Welding wire runs to a robot's feeder inside a flexible liner 7 mm in diameter. The liner crosses the top of the robot's shoulder and then rises in a free arc. Design the piece that holds it at the shoulder, so that the arc always starts from the same place. It sits on a flat milled 4 mm deep into the top of the round shoulder, whose radius is 114 mm. The flat is about 59 mm long in the liner's direction, with two M5 threads 52 mm apart along the liner, centred on it. A kink guard 13 mm in diameter covers the liner from where it leaves the piece. The liner must be gripped against sliding as the arm moves, but come free for replacement. One per robot, 100 a year, in spatter and dust.

I saw the piece from 30 mm square 6061 bar, 70 mm long, and mill both ends down to feet 8 mm thick. That leaves a 32 mm block in the middle and room for an M5 cap screw in each foot. The feet overhang the flat by 5 to 9 mm at each end, where the shoulder falls away beneath them. Both threads still lie within the flat, so the screws clamp the feet onto metal.

An 8 mm bore runs through the block, so the 7 mm liner threads in easily and is guided over 32 mm. Its centre is 21 mm above the pad. The kink guard's underside is then at 14.5 mm, just above the screw heads, which end at 13 mm.

An M5 set screw from the top presses on the liner. The thread has 5 mm of metal above the bore. Loosening this one screw frees the liner, while the guide stays on the robot.

The part in CadQuery (millimetres):

```python
"""Liner guide."""

import cadquery as cq

CLEARANCE = {3: 3.4, 4: 4.5, 5: 5.5, 6: 6.6, 8: 9, 10: 11, 12: 13.5, 16: 18}  # ISO 273

LINER_GUIDE, LINER_Z = (70, 30, 30), 21
LINER_BORE = 8
LINER_CLAMP, LINER_CLAMP_DEPTH = 5, 7  # grips the wire's liner
LINER_GUIDE_SCREWS, SCREW_SPOTS = 5, [(-26, 0), (26, 0)]
FLANGE = 8
MIDDLE = 32

length, width, height = LINER_GUIDE

guide = (
    cq.Workplane("XY")
    .box(length, width, FLANGE, centered=(True, True, False))
    .union(cq.Workplane("XY").box(MIDDLE, width, height, centered=(True, True, False)))
)

guide = (
    guide
    .copyWorkplane(cq.Workplane("YZ", origin=(length / 2, 0, LINER_Z)))
    .hole(LINER_BORE, length)
    .copyWorkplane(cq.Workplane("XY", origin=(0, 0, FLANGE)))
    .pushPoints(SCREW_SPOTS)
    .hole(CLEARANCE[LINER_GUIDE_SCREWS], FLANGE)
    .copyWorkplane(cq.Workplane("XY", origin=(0, 0, height)))
    .hole(LINER_CLAMP, LINER_CLAMP_DEPTH)
)

result = guide
```
